This is the inner segment of a motor-driven prosthetic thumb, ten a year, used indoors. From its root axis as datum, it turns 0 to 60° in a palm slot 9.8 mm wide, whose bearing grooves are 10.4 mm wide with floors 12.8 mm apart; a shoulder stops it at 60°, 8.5 mm to the palm side of the axis. At 0° it rests on a ledge 3 mm to the palm side of the axis, 8.1 to 11.1 mm behind it. A parallel axis 32 mm further out carries the thumb's tip, also 0 to 60°, in a slot 8.8 mm wide with the same grooves, floors 11.8 mm apart. That slot's end, 10.3 mm beyond the tip axis and upright from 3.2 mm to its back side, is the tip's stop at 0°. Spring bars of 6 × 2.5 mm (root) and 6 × 2 mm (tip) pass along the axes and need 32° and 24° of twist at the open stops, while a 1 mm line leaves the palm 9.5 mm below the root axis, runs on to the tip, and pulls 107 N closing or 345 N at motor stall.

The line's pull goes through the joints, so the segment gets solid bearing surfaces and leaves only the opening to the spring bars. Each tongue, 9 mm wide at the root and 8 mm at the tip, has a 10 mm journal standing 1.6 mm out on either side. The slot's play leaves 0.4 mm of that outside the grooves and the chamfer takes 0.3 mm, so 0.9 mm bears on each side. At stall that is 345 / (2 × 0.9 × 10) = 19 MPa of bearing pressure, against the 50 MPa or so at which printed PLA yields.

A 6.8 mm bore lets each bar twist inside its journals and leaves them a 1.6 mm wall. At the far end the bore closes to a flat key, set at the preload angle. A V leads the bar's nose into it.

The line runs under a bridge that ends 9 mm before the tip axis, so its lever there can grow from 5.5 mm as the joint bends. The flat palm side lands on the closing shoulder.

It is printed in PLA, standing on its heel, so that the line's way prints upright and clear. The shoulders beyond the palm's cheeks and the undersides of the root journals, which bear the pull, need support, and those journals are dressed smooth to 10 mm when it is off.

The model, in build123d:

```python
"""Thumb inner."""

import math
from bisect import bisect
from collections import namedtuple
from itertools import accumulate
from build123d import *

PLAY = 0.4  # a side, between prints that move
LINE_HOLE = 2.4
THIN_LINE = 0.55
Digit = namedtuple("Digit", "root turn length d tongues crown reach last pad tip_r bend lever")
DIGITS = {
    "Little": Digit((92, -28.5, 0), (-1.5, 3, 0), 31.5, 14, (7.5, 7), 11.5, 11, (15, -2.2), (23.5, -5.5), 6.1, 80, 8.5),
    "Ring": Digit((93.5, -8, 0), (2.5, 4.5, 0), 43, 16.2, (11, 8.5), 13.5, 14.5, (19, -4.2), (27, -11.5), 6.8, 80, 9.5),
    "Middle": Digit((92.5, 16, 0), (-1.5, 7.5, 0), 42, 17, (11.5, 9), 14.5, 15, (17.5, -6), (23, -16.5), 7, 80, 10.5),
    "Index": Digit((90.5, 37.5, 0), (-3, 21, 0), 35, 16.2, (12, 8.5), 14.5, 15, (15, -5.5), (20.5, -14.5), 6.8, 80, 12),
    "Thumb": Digit((46, 33, -29), (105, 25, -50), 32, 17, (9, 8), 9, 11, (14, 0), (23.5, -1), 7.8, 60, 9.5),  # it closes toward the index finger
}
FINGERS = ["Little", "Ring", "Middle", "Index"]
HEEL_Z, NOSE = -3, 1.8  # the tongues overhang their joints as the open stops
HEEL_SLOPE = (3.5, 7, 1.2)  # starts at this height, runs so far, and ends so far under the crown
Bar = namedtuple("Bar", "t length preload")
BAR_W, JOINT_BAR, ROOT_BAR, SHORT_BAR = 6, Bar(2, 19, 24), Bar(2.5, 18, 32), Bar(2, 16, 20)
BAR_SLIDE = (0.4, 0.15)
BAR_KEY = 1.6
BAR_ROOM = 6.8
BAR_THROAT = 40  # the bore closes in on a key as a V of this half angle, which turns the bar's nose by its preload as it goes in
BAR_LEAN = 40
JOURNAL_D = 8.8
JOURNAL_L = 1.6
JOURNAL_PLAY = 0.2
KNUCKLE_GROOVE = 1.3  # at the fingers' knuckles the journals stand on the prongs, and run in grooves of this depth in the tongue
NEAR_JOURNAL_D, FAR_JOURNAL_D = 11, 12  # of those: the bar's seat cuts them open beside where the tongue bears
THUMB_JOURNAL_D = 10  # the thumb's tendon takes up to 65% of the whole pull
KEEPER_L = 83
KEEPER_SLOT = 2.7
KEEPER_HOOP = 1.8
KEEPER = Pos(90.3, -35.8, -5.4) * Rot(0, 0, 1.3) * Rot(-90, 0, 0)  # z along the rod; its hole goes through, so that it can be driven out for a new bar
TENDON_DEPTH = 2.5  # of the tendon under a digit's palm side, where it comes to the guide bridge
MIDDLE_LEVER = 5
BRIDGE_END = 9
BRIDGE_R = 1.6
TIE_HOLE = 2


def oval(half, up, down, n, count):
    """A closed section in the YZ plane, through count points. n: 2 is an ellipse, 4 is nearly square."""
    turns = [math.radians(k - 90) for k in range(361)]
    power = lambda v: math.copysign(abs(v) ** (2 / n), v)
    fine = [Vector(0, half * power(math.cos(t)), (up if math.sin(t) > 0 else down) * power(math.sin(t))) for t in turns]
    run = [0, *accumulate((b - a).length for a, b in zip(fine, fine[1:]))]
    spots = [(bisect(run, s := run[-1] * k / count) - 1, s) for k in range(count)]
    points = [fine[i] + (fine[i + 1] - fine[i]) * ((s - run[i]) / (run[i + 1] - run[i])) for i, s in spots]
    return Wire([Edge.make_spline(points, periodic=True, parameters=list(range(count + 1)))])


def even(rows, count):
    """Rows at even steps, on curves that pass through the given ones and never overshoot them."""
    steps = [math.dist(a[:4], b[:4]) for a, b in zip(rows, rows[1:])]
    rates = [[(v - u) / h for u, v in zip(a, b)] for a, b, h in zip(rows, rows[1:], steps)]
    slopes = [rates[0], *([2 * p * q / (p + q) if p * q > 0 else 0 for p, q in zip(a, b)] for a, b in zip(rates, rates[1:])), rates[-1]]
    for i in range(count):
        s, k = i * sum(steps) / (count - 1), 0
        while k < len(steps) - 1 and s > steps[k]:
            s, k = s - steps[k], k + 1
        t, h = s / steps[k], steps[k]
        yield [(1 + 2 * t) * (1 - t) ** 2 * a + t * (1 - t) ** 2 * h * p + t * t * (3 - 2 * t) * b + t * t * (t - 1) * h * q for a, b, p, q in zip(rows[k], rows[k + 1], slopes[k], slopes[k + 1])]


def skin(rows, around=12, along=12):
    """A smooth solid through rows of x, y, z, half width, height up, height down, fullness and tilt."""
    return Solid.make_loft([Pos(x, y, z) * Rot(0, tilt, 0) * oval(half, up, down, n, around) for x, y, z, half, up, down, n, tilt in even(rows, along)])


def side(frame=Location(), y=0):
    """The plane for a side view in that frame: sketch x is x, sketch y is z, and it looks along -y."""
    return Plane(frame * Plane.XZ.offset(-y).location)


def outline(points, radii=None):
    """A polygon with rounded corners; radii go by the corner's number."""
    with BuildSketch(mode=Mode.PRIVATE) as sketch:
        with BuildLine():
            Polyline(*points, close=True)
        make_face()
        for k, radius in (radii or {}).items():
            fillet(sketch.vertices().sort_by_distance((*points[k], 0))[0], radius)
    return sketch.sketch


def sector(radius, angle):
    """A slice of a circle, centred on the x axis."""
    reach = 2 * radius * math.tan(math.radians(angle / 2))
    with BuildSketch(mode=Mode.PRIVATE) as slice_:
        Circle(radius)
        add(outline([(0, 0), (2 * radius, -reach), (2 * radius, reach)]), mode=Mode.INTERSECT)
    return slice_.sketch


def rod(a, b, d):
    a, b = Vector(a), Vector(b)
    return Solid.make_cylinder(d / 2, (b - a).length, Plane(a, z_dir=b - a))


def bore(a, b, d, past):
    """A rod that runs on past both points, to cut a hole that opens cleanly."""
    run = (Vector(b) - Vector(a)).normalized() * past
    return rod(Vector(a) - run, Vector(b) + run, d)


def rectangle(width, height):
    return Face.make_rect(width, height)


def at(frame, x=0, y=0, z=0):
    return [round(v, 3) for v in (frame * Pos(x, y, z)).position]


def knuckle(name):
    """The frame of a digit's root joint in the hand: x along the digit, y its axis."""
    digit = DIGITS[name]
    splay, droop, roll = digit.turn
    return Pos(*digit.root) * Rot(0, 0, splay) * Rot(0, droop, 0) * Rot(roll, 0, 0)


def tendon_z(name):
    return TENDON_DEPTH - DIGITS[name].d / 2


def heel_length(name):
    return {"Little": 14, "Thumb": 10.5}.get(name, 16)


def heel_z(name, x):
    """The underside of the heel at x: the thumb's is level, and a finger's slopes with its droop."""
    return HEEL_Z + (x * math.tan(math.radians(DIGITS[name].turn[1])) if name in FINGERS else 0)


def root_bar(name):
    return SHORT_BAR if name == "Little" else ROOT_BAR


def journal_d(name):
    """Of the journals that stand on an inner segment."""
    return JOURNAL_D if name in FINGERS else THUMB_JOURNAL_D


def root_seat(name):
    """The frame of the torsion bar's seat at a digit's root: x across the bar, which is keyed to the palm at -y."""
    return Rot(0, -BAR_LEAN - DIGITS[name].turn[1], 0) if name in FINGERS else Rot(180, 0, 0)


def keeper_place(name):
    """Radius and angle at which the keeper rod crosses a finger's tongue."""
    a, b = (Vector(at(knuckle(name).inverse() * KEEPER, 0, 0, z)) for z in (0, KEEPER_L))
    p = a + (b - a) * (a.Y / (a.Y - b.Y))
    return math.hypot(p.X, p.Z), math.degrees(math.atan2(p.Z, p.X))


def rim(name):
    """Radius of the round end of a finger's tongue, outside the keeper's arc. The tendon runs over it."""
    return keeper_place(name)[0] + KEEPER_SLOT / 2 + KEEPER_HOOP


def bar_section(bar, fit):
    return rectangle(BAR_W + fit[0], bar.t + fit[1])


def twist_room(frame, bar, fit, key, past):
    """The bore that a bar twists in, from its key at y = key to y = past. It closes in on the key as a V."""
    narrow = (bar.t + fit[1]) / 2
    wide = narrow + abs(past - key) * math.tan(math.radians(BAR_THROAT))
    with BuildPart(mode=Mode.PRIVATE) as room:
        with BuildSketch(Plane.YZ):
            add(outline([(key, -narrow), (key, narrow), (past, wide), (past, -wide)]))
        extrude(amount=BAR_ROOM, both=True)
        add(bore((0, key, 0), (0, past, 0), BAR_ROOM, 1), mode=Mode.INTERSECT)
    return frame * room.part


def tongue_key(frame, bar, half):
    """What a bar takes out of a tongue whose faces lie at -half and half: its bore, and at the far side its key."""
    return [twist_room(frame, bar, BAR_SLIDE, half - BAR_KEY, -half - 1), extrude(side(frame, half + 1) * bar_section(bar, BAR_SLIDE), amount=2 * half, mode=Mode.PRIVATE)]


def journals(frame, d, tongue):
    with BuildPart(mode=Mode.PRIVATE) as pair:
        add(rod((0, -tongue / 2 - JOURNAL_L, 0), (0, tongue / 2 + JOURNAL_L, 0), d))
        chamfer(pair.edges().filter_by(GeomType.CIRCLE), 0.3)
    return frame * pair.part


def journal_groove(frame, d, y0, y1):
    """It is open toward -x."""
    with BuildPart(mode=Mode.PRIVATE) as groove:
        with BuildSketch(side(frame, y1)):
            with Locations((-10, 0)):
                SlotCenterToCenter(20, d + 2 * JOURNAL_PLAY)
        extrude(amount=y1 - y0)
    return groove.part


name = "Thumb"

digit = DIGITS[name]
r, length, crown = digit.d / 2, digit.length, digit.crown
root_w, tip_w = digit.tongues
heel, nose, waist = heel_length(name), r + NOSE, root_w / 2 + 1.3
belly = r + 1 if name in FINGERS else r  # the thumb's has a flat, which lands on the closed stop
rows = [(-heel - 1, waist, crown + 1), (-3, waist, crown + 0.5), (digit.reach - 4, r - 0.8, (crown + r) / 2 + 0.5), ((digit.reach + length) / 2, r, r + 0.6), (length, r - 0.1, r - 0.1), (length + nose + 1, r - 0.3, r - 1.6)]
with BuildPart() as segment:
    add(skin([(x, 0, 0, half, up, r + 0.1 - min(x, 0) * 0.5, 2.3, 0) for x, half, up in rows]))
    with BuildSketch(side(y=LINE_HOLE / 2)):  # the tendon's groove, less the hub and the bridge with rounded ends that it runs over
        low, high, end = tendon_z(name) - THIN_LINE / 2, -MIDDLE_LEVER - THIN_LINE / 2, length - BRIDGE_END
        start = -3 if name in FINGERS else -r
        add(outline([(start, -MIDDLE_LEVER), (4, -MIDDLE_LEVER), (digit.reach - 2, low + TIE_HOLE), (end, high + TIE_HOLE), (length + 2 * r, high + TIE_HOLE), (length + 2 * r, -20), (start, -20)]))
        add(outline([(digit.reach, low), (end, high), (end, -21), (digit.reach, -21)], {0: BRIDGE_R, 1: BRIDGE_R}), mode=Mode.SUBTRACT)
        with Locations((length, 0)):
            Circle(MIDDLE_LEVER - THIN_LINE / 2, mode=Mode.SUBTRACT)
    extrude(amount=LINE_HOLE, mode=Mode.SUBTRACT)
    with BuildSketch(side()):  # side view: heel, round ends of the tongues, nose
        add(outline([(-heel, heel_z(name, -heel)), (0, HEEL_Z), (0, -belly), (length, -belly), (length, 0), (length + r - 0.5, 0), (length + nose, 4), (length + nose, 20), (0, 20), (HEEL_SLOPE[1] - heel, crown - HEEL_SLOPE[2]), (-heel, HEEL_SLOPE[0])]))
        Circle(r - 0.2)
        with Locations((length, 0)):
            Circle(r - 0.5)
    extrude(amount=12, both=True, mode=Mode.INTERSECT)
    with BuildSketch(Plane((-heel, 0, HEEL_SLOPE[0]), x_dir=(0, 1, 0), z_dir=(HEEL_SLOPE[1], 0, crown - HEEL_SLOPE[2] - HEEL_SLOPE[0]))):  # the heel's slope is crowned
        with Locations((0, 0.2 - waist)):
            Rectangle(4 * waist, 2 * waist, align=(Align.CENTER, Align.MIN))
            Circle(waist, mode=Mode.SUBTRACT)
    extrude(amount=crown + 3, both=True, mode=Mode.SUBTRACT)
    with BuildSketch(side(y=-root_w / 2), side(y=root_w / 2 + 8)):  # room for the palm's prongs
        Circle(digit.reach + PLAY + 0.2)
        with Locations((-15, 0)):
            Rectangle(30, 50)
    extrude(amount=8, mode=Mode.SUBTRACT)
    with BuildSketch(side(y=-tip_w / 2), side(y=tip_w / 2 + 8)):  # room for the fork, straight and bent
        with Locations((length, 0)):
            Circle(r + PLAY + 0.2)
            Rectangle(30, 50, align=(Align.MIN, Align.CENTER))
            Rectangle(30, 2 * (r + PLAY + 0.2), align=(Align.MIN, Align.CENTER), rotation=-digit.bend)
    extrude(amount=8, mode=Mode.SUBTRACT)
    root, tip = root_seat(name), Pos(length, 0, 0)
    if name in FINGERS:
        (radius, angle), half = keeper_place(name), root_w / 2 - KNUCKLE_GROOVE
        with BuildSketch(side()):  # the hoop round the keeper's arc
            Circle(rim(name))
            Rectangle(2 * heel, heel, align=(Align.CENTER, Align.MAX), mode=Mode.INTERSECT)
        extrude(amount=root_w / 2, both=True)
        with BuildSketch(side()):
            SlotArc(Edge.make_circle(radius, start_angle=angle - 3, end_angle=angle + digit.bend + 3), KEEPER_SLOT)
        extrude(amount=root_w, both=True, mode=Mode.SUBTRACT)
        with BuildSketch(side(y=-half), side(y=half + root_w)):  # the grooves for the prongs' journals open into that arc
            with Locations(Location((0, 0), angle + digit.bend / 2)):
                add(sector(radius, digit.bend + 6))
        extrude(amount=root_w, mode=Mode.SUBTRACT)
        add([journal_groove(root, FAR_JOURNAL_D, half, root_w), journal_groove(root, NEAR_JOURNAL_D, -root_w, -half)], mode=Mode.SUBTRACT)
    else:
        half = root_w / 2 + JOURNAL_L
        add(journals(root, journal_d(name), root_w))
    add(journals(tip, journal_d(name), tip_w))
    for cut in (*tongue_key(Rot(0, root_bar(name).preload, 0) * root, root_bar(name), half), *tongue_key(tip * Rot(0, -JOINT_BAR.preload, 0), JOINT_BAR, tip_w / 2 + JOURNAL_L)):
        add(cut, mode=Mode.SUBTRACT)
    if name in FINGERS:  # eye for the return line
        add(bore((-heel, 0, heel_z(name, -heel) + 4), (-heel + 4, 0, heel_z(name, -heel + 4)), TIE_HOLE, 2), mode=Mode.SUBTRACT)

result = segment.part
```
